A 150 W motor drives a robot's roll axis by a toothed belt, and this part holds it. Take the roll axis as origin, seen from the belt's side.

The motor's axis belongs at (−25, −32). It has a 30 mm pilot, 2.5 high, and a 5 mm flange with two holes for M4 at (−8.7, −48.3) and (−41.3, −15.7). Their heads can be reached only from the motor's side. Four M4 standoffs end in the plane of your part, 33 from the origin at 150°, 180°, 300° and 330°. A harness clip's standoff needs an M4 thread at (5, −46).

A 12 mm cable bundle passes along the roll axis. The belt is tensioned here, over about 3 mm. Its pull peaks near 120 N, 9 mm ahead of the part. The finished drive is put in through a 96 mm bore. 1,000 a year.

Belt tension has to be set somewhere, and here the plate slides with the motor. Its four standoff holes are slots, 4.5 wide with 3 of travel, cut at 52°, the direction from the motor to the roll axis. Moving along them changes the belt's tension and nothing else.

All of this is a flat outline with holes, so it is laser-cut from DC01, tapped in a jig and zinc-plated. At 4 mm thick it takes the motor's 2.5 mm pilot in a 30.2 hole and gives the M4 screws about 4 of thread. They come from the motor's side, so the plate has the threads.

The outline wraps closely round the standoffs, the motor's ears and the clip's thread. It fits a circle of 91, so it passes the 96 bore when held off centre. Toward the roll axis it is cut back to a 13 radius. The cable bundle has a radius of about 6, so it stays clear wherever the plate is set.

The part in CadQuery (millimetres):

```python
"""Roll motor plate."""

import math
import cadquery as cq

CLEAR = {4: 4.5}
MOTOR_PILOT = 30
MOTOR_CIRCLE = 46
ROLL_MOTOR = (-25, -32)
MOTOR_PLATE_T = 4
ELBOW_POST = (5, -46)
SLOT_TRAVEL = 3


def polar(r, angle):
    return r * math.cos(math.radians(angle)), r * math.sin(math.radians(angle))


def wrap(circles):
    """The outline that runs anticlockwise round circles (u, v, r) on their tangents; a negative r is a hollow."""
    runs = []
    for (ua, va, ra), (ub, vb, rb) in zip(circles, circles[1:] + circles[:1]):
        du, dv = ub - ua, vb - va
        out = math.degrees(math.atan2(dv, du) - math.acos((ra - rb) / math.hypot(du, dv)))
        u, v = polar(1, out)
        runs.append(((ua + u * ra, va + v * ra), (ub + u * rb, vb + v * rb)))
    sketch = cq.Workplane("XY").moveTo(*runs[0][0])
    for (_, end), (onward, _) in zip(runs, runs[1:] + runs[:1]):
        sketch = sketch.lineTo(*end).tangentArcPoint(onward, relative=False)
    return sketch.close()


POSTS = [polar(33, angle) for angle in (150, 180, 300, 330)]
MOTOR_EARS = [polar(MOTOR_CIRCLE / 2, angle) for angle in (45, 225)]
ROLL_EARS = [(ROLL_MOTOR[0] + v, ROLL_MOTOR[1] - u) for u, v in MOTOR_EARS]
ROLL_SLANT = math.degrees(math.atan2(-ROLL_MOTOR[1], -ROLL_MOTOR[0]))
RIM = [
    (*POSTS[3], 6),
    (0, 0, -13),
    (*POSTS[0], 6),
    (*ROLL_EARS[1], 5),
    (ROLL_MOTOR[0] - 12, ROLL_MOTOR[1] - 12, 8),
    (*ROLL_EARS[0], 5),
    (*ELBOW_POST, 6),
]

plate = wrap(RIM).extrude(MOTOR_PLATE_T)

# motor pilot
pilot = cq.Workplane("XY").center(*ROLL_MOTOR).circle((MOTOR_PILOT + 0.2) / 2).extrude(MOTOR_PLATE_T)

# slots for the posts
slots = (
    cq.Workplane("XY")
    .pushPoints(POSTS)
    .slot2D(SLOT_TRAVEL + CLEAR[4], CLEAR[4], ROLL_SLANT)
    .extrude(MOTOR_PLATE_T)
)

# M4 holes
taps = cq.Workplane("XY").pushPoints([*ROLL_EARS, ELBOW_POST]).circle(4 / 2).extrude(MOTOR_PLATE_T)

result = plate.cut(pilot).cut(slots).cut(taps)
```
